Two of these pieces, one turned over, close round a pair of vacuum flanges and wedge them together. Datum: the flange axis; x towards the bolt, z away from the split.

- Flange pair: rims 40 mm diameter, backs sloping 15°, 9.9 mm wide when tight and 11 mm when first offered up; tube 28 mm.
- At x −28.8, z 7.2: a pin through a link 2 mm thick with 4.8 mm end radius.
- At x 30.2, z 7.2: a pin through a bolt eye 8 mm across and 5 mm thick.
- Pins: 16 mm long, 3.52 mm shank, toothed for 4 mm to 3.75 mm. They must hold in this piece and not stick out.
- When on top, it lets the M5 bolt swing in at x 30.2 and seats a 10 mm washer at z 12.2, which must not slide off.
- Load: 1,000 N at the bolt, 1,050 N at the link.
- Room air, up to 150 °C. Light enough for a hand-held clamp.
- 100,000 a year.

The piece needs a wedge groove, two slots and low mass at 150 °C, 100,000 times a year. Die-cast A380 gives all of these from a die without slides, as groove and slots open towards the split or run through.

The groove is 9.8 mm wide at 40 mm diameter, so a 9.9 mm pair bears on its 15° flanks. Over the last 42° at each end it flares to 11.3 mm at the split face to admit the 11 mm pair. The root at 44 mm clears the rims. Split faces 1 mm off the axis keep two halves from meeting before they wedge.

The slots are 2.2 and 5.5 mm wide at pin height and widen both ways at 2.5°. Holes are reamed to 3.5 mm, so the pins' teeth bite. The lugs are 16.25 mm across there, which hides a 16 mm pin. Lips 0.9 mm high hold the washer.

Weak spots: the root fillet is estimated to yield locally at full load, and the wall behind the link slot thins to 1.15 mm.

The part in FreeCAD (millimetres):

```python
"""Clamp half."""

import FreeCAD as App
import Part
from FreeCAD import Vector
from math import cos, radians, sin, tan

FLANGE_D, FLANK_ANGLE = 40, 15
GROOVE_W = 9.8  # at the flanges' rim
ROOT_D, ROOT_R = FLANGE_D + 4, 2
MOUTH_W, EASE_ANGLE = 11.5, 45  # the ends take two rims on an unsqueezed O-ring, 11 wide
BORE_D, BORE_CHAMFER = 32, 0.4
BODY_D = 53.5
BODY_T = 16.5
SPLIT_Z = 1
EDGE_R, CORNER_R = 1, 1.3
HINGE_X, BOLT_X, PIN_Z = -28.8, 30.2, 7.2
HINGE_END, HINGE_TOP, HINGE_SLOPE = -34.6, 13.5, 8
HINGE_R, HINGE_TOP_R, HINGE_BLEND = 5.8, 5, 6
FORK_END, FORK_TOP, FORK_BLEND = 36.2, 12.2, 3
LIP_L, LIP_W, LIP_H, LIP_CORNER_R, LIP_R = 1.6, 3.2, 0.9, 0.75, 0.6
LIP_X, LIP_Y = FORK_END - 1.1, 5.4
HOLE_D, HOLE_MOUTH_D = 3.5, 3.8
SLOT_W, SLOT_FLOOR = 2.2, HINGE_X + 5.4
FORK_W, FORK_FLOOR = 5.5, BOLT_X - 4.6
SLOT_R = 0.8
DRAFT, SLOT_DRAFT = 1, 2.5
CHEEK_Y = BODY_T / 2 - PIN_Z * tan(radians(DRAFT))


def slope(angle):
    return tan(radians(angle))


def nearest_edge(shape, point):
    return min(shape.Edges, key=lambda e: e.CenterOfMass.distanceToPoint(point))


def rounded_rectangle(centre, length, width, radius):
    """A horizontal wire around its centre."""
    arcs = []
    for k, (sx, sy) in enumerate(((1, 1), (-1, 1), (-1, -1), (1, -1))):
        corner = centre + Vector(sx * (length / 2 - radius), sy * (width / 2 - radius), 0)
        arcs.append(Part.makeCircle(radius, corner, Vector(0, 0, 1), 90 * k, 90 * (k + 1)))
    edges = []
    for arc, following in zip(arcs, arcs[1:] + arcs[:1]):
        edges += [arc, Part.makeLine(arc.Vertexes[-1].Point, following.Vertexes[0].Point)]
    return Part.Wire(edges)


def drafted_block(centre, length, width, radius, height, draft):
    """A rounded block that narrows by the draft from its centre's height."""
    inset = abs(height) * slope(draft)
    start = rounded_rectangle(centre, length, width, radius)
    end = rounded_rectangle(centre + Vector(0, 0, height), length - 2 * inset, width - 2 * inset, radius - inset)
    return Part.makeLoft([start, end], True, True)


def half_crown():
    """The outer form of a half: arch and lugs, with drafted faces and round edges."""
    hinge = Part.makePolygon([Vector(x, -BODY_T, z) for x, z in (
        (HINGE_END, 0), (0, 0), (0, HINGE_TOP - HINGE_END * slope(HINGE_SLOPE)), (HINGE_END, HINGE_TOP), (HINGE_END, 0))])
    fork = Part.makePolygon([Vector(x, -BODY_T, z) for x, z in (
        (0, 0), (FORK_END, 0), (FORK_END - FORK_TOP * slope(DRAFT), FORK_TOP), (0, FORK_TOP), (0, 0))])
    left, top, right = [Vector(x, -BODY_T, z) for x, z in ((-BODY_D / 2, 0), (0, BODY_D / 2), (BODY_D / 2, 0))]
    arch = Part.Wire([Part.Arc(right, top, left).toShape(), Part.makeLine(left, right)])
    lug, prong, body = [Part.Face(wire).extrude(Vector(0, 2 * BODY_T, 0)) for wire in (hinge, fork, arch)]
    crown = body.multiFuse([lug, prong]).removeSplitter()

    corners = [e.CenterOfMass for e in crown.Edges if abs(e.CenterOfMass.y) < 1e-6 and e.CenterOfMass.z > SPLIT_Z]
    corners.sort(key=lambda p: p.x)
    for corner, radius in zip(corners, (HINGE_TOP_R, HINGE_BLEND, FORK_BLEND, CORNER_R)):
        crown = crown.makeFillet(radius, [nearest_edge(crown, corner)])

    top_y = BODY_T / 2 - BODY_D * slope(DRAFT)
    drafted = Part.makePolygon([Vector(-BODY_D, y, z) for y, z in (
        (-BODY_T / 2, 0), (BODY_T / 2, 0), (top_y, BODY_D), (-top_y, BODY_D), (-BODY_T / 2, 0))])
    crown = crown.common(Part.Face(drafted).extrude(Vector(2 * BODY_D, 0, 0)))
    sides = [e for e in crown.Edges if abs(e.CenterOfMass.y) > 1 and e.CenterOfMass.z > SPLIT_Z]
    return crown.makeFillet(EDGE_R, sides)


def half_parting():
    """All above the split faces, the bore and the lugs' inner corners; the die parts here."""
    above = Part.makeBox(FORK_END - HINGE_END, 2 * BODY_D, BODY_D, Vector(HINGE_END, -BODY_D, SPLIT_Z))
    above = above.cut(Part.makeCylinder(BORE_D / 2, 4 * BODY_D, Vector(0, 2 * BODY_D, 0), Vector(0, -1, 0)))
    corners = [e for e in above.Edges if abs(e.CenterOfMass.y) < 1e-6 and abs(e.CenterOfMass.z - SPLIT_Z) < 1e-6]
    corners.sort(key=lambda e: e.CenterOfMass.x)
    above = above.makeFillet(CORNER_R, corners[1:])
    return above.makeFillet(HINGE_R, [nearest_edge(above, Vector(HINGE_END, 0, SPLIT_Z))])


def groove_section(angle):
    """The groove at an angle from the split; under EASE_ANGLE it flares out to its mouth."""
    width = GROOVE_W + (MOUTH_W - GROOVE_W) * (1 - angle / EASE_ANGLE) ** 2
    (inner_r, inner_y), (root_r, root_y) = [
        (d / 2, width / 2 + (FLANGE_D - d) / 2 * slope(FLANK_ANGLE)) for d in (BORE_D - 2, ROOT_D)]

    # The root's corners are rounded between the flanks and the floor
    half_turn = (90 - FLANK_ANGLE) / 2
    setback = ROOT_R * slope(half_turn)
    flank_r = root_r - setback * cos(radians(FLANK_ANGLE))
    flank_y = root_y + setback * sin(radians(FLANK_ANGLE))
    floor_y = root_y - setback
    mid_r = root_r - ROOT_R + ROOT_R * cos(radians(half_turn))
    mid_y = floor_y + ROOT_R * sin(radians(half_turn))

    section = Part.Wire([
        Part.makeLine(Vector(inner_r, -inner_y, 0), Vector(flank_r, -flank_y, 0)),
        Part.Arc(Vector(flank_r, -flank_y, 0), Vector(mid_r, -mid_y, 0), Vector(root_r, -floor_y, 0)).toShape(),
        Part.makeLine(Vector(root_r, -floor_y, 0), Vector(root_r, floor_y, 0)),
        Part.Arc(Vector(root_r, floor_y, 0), Vector(mid_r, mid_y, 0), Vector(flank_r, flank_y, 0)).toShape(),
        Part.makeLine(Vector(flank_r, flank_y, 0), Vector(inner_r, inner_y, 0)),
        Part.makeLine(Vector(inner_r, inner_y, 0), Vector(inner_r, -inner_y, 0)),
    ])
    return section.rotated(Vector(0, 0, 0), Vector(0, 1, 0), -angle)


def half_groove():
    """The room for two flange rims: the cones in the middle wedge them, the flared ends lead them in."""
    sections = [groove_section(EASE_ANGLE * k / 4) for k in range(5)]
    flare = Part.makeLoft(sections, True, False, False, 8)
    middle = Part.Face(sections[-1]).revolve(Vector(0, 0, 0), Vector(0, -1, 0), 180 - 2 * EASE_ANGLE)
    return middle.multiFuse([flare, flare.mirror(Vector(0, 0, 0), Vector(1, 0, 0))])


def half_slots():
    """Link slot and fork, which widen both ways from the pins' height."""
    slots = []
    for floor, end, width in ((SLOT_FLOOR, HINGE_END, SLOT_W), (FORK_FLOOR, FORK_END, FORK_W)):
        upper, lower = [
            drafted_block(Vector(end, 0, PIN_Z), 2 * abs(end - floor), width, SLOT_R, height, -SLOT_DRAFT)
            for height in (FORK_TOP, -FORK_TOP)]
        slots.append(upper.fuse(lower))
    return slots


def half_chamfers():
    """What breaks the bore's edge on both drafted faces."""
    normal = Vector(0, -cos(radians(DRAFT)), sin(radians(DRAFT)))
    base = Vector(0, -BODY_T / 2, 0) - normal * (2 * BORE_CHAMFER)
    chamfer = Part.makeCone(
        BORE_D / 2 - BORE_CHAMFER, BORE_D / 2 + 3 * BORE_CHAMFER, 4 * BORE_CHAMFER, base, normal)
    return [chamfer, chamfer.rotated(Vector(0, 0, 0), Vector(0, 0, 1), 180)]


def half_casting():
    casting = half_crown().common(half_parting())
    for tool in [half_groove()] + half_slots() + half_chamfers():
        casting = casting.cut(tool)
    # A lip on each prong keeps the washer on the fork
    for y in (-LIP_Y, LIP_Y):
        lip = drafted_block(
            Vector(LIP_X, y, FORK_TOP - CORNER_R), LIP_L, LIP_W, LIP_CORNER_R, CORNER_R + LIP_H, SLOT_DRAFT)
        lip = lip.makeFillet(LIP_R, [e for e in lip.Edges if e.BoundBox.ZMin > FORK_TOP])
        casting = casting.fuse(lip)
    return casting


half = half_casting()
sink = (HOLE_MOUTH_D - HOLE_D) / 2
outward = Vector(0, 1, 0)
for x in (HINGE_X, BOLT_X):
    middle = Vector(x, 0, PIN_Z)
    hole = Part.makeCylinder(HOLE_D / 2, CHEEK_Y - sink, middle, outward)
    countersink = Part.makeCone(HOLE_D / 2, HOLE_MOUTH_D / 2, sink, middle + outward * (CHEEK_Y - sink), outward)
    mouth = Part.makeCylinder(HOLE_MOUTH_D / 2, CHEEK_Y, middle + outward * CHEEK_Y, outward)
    hole = hole.multiFuse([countersink, mouth])
    half = half.cut(hole).cut(hole.rotated(middle, Vector(0, 0, 1), 180))

result = half
Part.show(result)
```
